Two parallel plates, 24 mm apart, carry the lower front wheels of a tracked robot. I need the piece between them that holds the wheels' axle.

The axle is 17.96 mm in diameter and crosses both plates at right angles. Wheels sit on it 59 mm either side of the middle. It must neither turn nor slide in service, yet come out for repair. Take the axle's centre as datum. Each plate has an 8.5 mm hole 40 mm from it, on the line toward the plates' pivot. The piece should also keep the plates at their distance there.

The plates' edges run at least 24 mm either side of that line and end 24 mm beyond the axle; stay inside them.

The axle carries up to 1.9 kN in shocks, at worst all on one wheel. Grit and water reach everything. Quantity: 400 a year.

One block can do three jobs: seat the axle, lock it, and space the plates. It is milled from 6061 flat bar, 24 mm thick to fill the gap, then tumbled and anodised against water.

The axle's seat is reamed to 18 mm through the full thickness. With 1.9 kN on one wheel, the axle also tilts in its seat, whose edge then sees 1,900 / (18 x 24) + 6 x 1,900 x 59 / (18 x 24²) = 69 MPa. 6061 bears that.

An M6 set screw enters from the front end and bears on the axle, which stops it turning and sliding; slackening it frees the axle. The block reaches 16 mm ahead of the axle's centre, which leaves 7 mm of thread for that screw.

Behind, an 8.5 mm hole takes a bolt through both plates at 40 mm. It clamps them onto the block, and keeps the block from swinging about the axle. The tail ends 15 mm past the bolt. The height of 30 mm leaves 6 mm of metal above and below the axle, and stays within the plates' edges. The corners have a 4 mm radius.

The part in CadQuery (millimetres):

```python
"""Axle block."""

import cadquery as cq

CLEAR = {3: 3.4, 4: 4.5, 5: 5.5, 6: 6.6, 8: 8.5, 10: 11, 12: 12.5}
AXLE_BODY = 18
LINK_GAP = 24
BLOCK_H = 30
BLOCK_NOSE = 16
BLOCK_BOLT = 40
BLOCK_TAIL = 55
BLOCK_CORNER = 4


def axle_block(width, tail):
    """With the axle's seat, and the thread of its set screw."""
    set_screw = (
        cq.Workplane("YZ", origin=(0, 0, width / 2))
        .circle(6 / 2)
        .extrude(BLOCK_NOSE)
    )
    return (
        cq.Workplane("XY")
        .center((BLOCK_NOSE - tail) / 2, 0)
        .rect(BLOCK_NOSE + tail, BLOCK_H)
        .extrude(width)
        .edges("|Z")
        .fillet(BLOCK_CORNER)
        .faces(">Z")
        .workplane(origin=(0, 0, 0))
        .hole(AXLE_BODY)
        .cut(set_screw)
    )


block = (
    axle_block(LINK_GAP, BLOCK_TAIL)
    .faces(">Z")
    .workplane(origin=(0, 0, 0))
    .pushPoints([(-BLOCK_BOLT, 0)])
    .hole(CLEAR[8])
)

result = block
```
